Two cross-bearers carry the bed of a chain conveyor, each 535 mm from the middle of its length, so that the conveyor reaches 525 mm beyond each of them. Each lies under two lengthwise beams, whose 5 mm webs stand 224 mm either side of the middle and whose undersides are 435 mm above the floor. At its ends it joins upright steel plates with inner faces 676 mm apart, which hang from the legs. Below, the space is free down to 260 mm above the floor. In normal use a bearer takes 5.9 kN. When a 1,000 kg load rests on the conveyor's very end, it takes 15.6 kN, shared by the two beams. The need is 24 a year, painted, indoors.

This is a short beam loaded near its ends. The worst case puts 7.8 kN under each web, 114 mm from the end plate, which bends the middle with 0.89 kN m.

A box section of 80 × 50 × 4 mm has a section modulus of about 15 cm³, so the stress is 59 MPa, and 22 MPa in normal use. Laid flat, it gives the beams 80 mm of length to rest on and be welded along, and it takes only 50 mm of the free height.

It is S235, sawn square to 676 mm; at this number, standard tube needs no folding and no fixture. Welding both ends to the plates closes the tube, so a 6 mm hole in the underside lets the hot air out.

The model, in CadQuery:

```python
"""Saddle, along x about its own middle; its top, at z = 25, meets the beams 435 above the floor."""

import cadquery as cq

LEG_U = 355
LEG_T = 5
HANGER_T = 12
SADDLE_W, SADDLE_H, SADDLE_T, SADDLE_R = 80, 50, 4, 6  # w along y, h along z

length = 2 * (LEG_U - LEG_T - HANGER_T)

bore = (
    cq.Workplane("XY")
    .box(length, SADDLE_W - 2 * SADDLE_T, SADDLE_H - 2 * SADDLE_T)
    .edges("|X")
    .fillet(SADDLE_R - SADDLE_T)
)
vent = cq.Workplane("XY", origin=(0, 0, -SADDLE_H / 2)).circle(6 / 2).extrude(SADDLE_T)

result = (
    cq.Workplane("XY")
    .box(length, SADDLE_W, SADDLE_H)
    .edges("|X")
    .fillet(SADDLE_R)
    .cut(bore)
    .cut(vent)
)
```
